A liquid cell for visible-light measurement needs its tube closed at each end without disturbing the beam. The datum is the tube's polished end face, centred on its axis.

Requirements:
- Cover a borosilicate 3.3 tube end, 22 mm outside and 19 mm inside. This face sets the light path, so the part must bear directly on it.
- A fixture centres the part within 0.1 mm.
- Pass a 15 mm beam of 400 to 800 nm along the axis without bending it.
- Stand no more than 0.5 mm beyond the tube's outside, which lies in a V, and no more than 7 mm beyond its end.
- Hold 0.2 bar from inside.
- Resist water, ethanol and mild cell cleaner from 5 to 60 °C, with no cement in contact with the sample.
- Quantity: 4,000 a year.

With cement ruled out, the disc has to fuse to the tube, so it is made of the same borosilicate 3.3. It is cut from annealed sheet, lapped on both faces, edged, bevelled and polished. Flat, parallel faces keep the beam straight and let the inner face bear on the tube end all round.

The diameter is 22.4 mm. A 0.1 mm bevel protects each edge from chipping and leaves a 22.2 mm flat, which still covers the 22 mm tube when the disc is 0.1 mm off centre. The rim then stands at most 0.3 mm proud, inside the 0.5 mm allowed.

At 1.25 mm thick, with its edge taken as free to tilt, the glass sees 1.2 × 0.02 × (9.5 / 1.25)² = 1.4 MPa at 0.2 bar. That is well below the 7 MPa allowed for long-term load.

CAD program (build123d, mm):

```python
"""Window. A flat disc; z = 0 is the wetted face."""

from build123d import *

WINDOW_D = 22.4
WINDOW_T = 1.25
WINDOW_BEVEL = 0.1  # against chipping

with BuildPart() as window:
    with BuildSketch():
        Circle(WINDOW_D / 2)
    extrude(amount=WINDOW_T)
    chamfer(window.edges().filter_by(GeomType.CIRCLE), WINDOW_BEVEL)

result = window.part
```
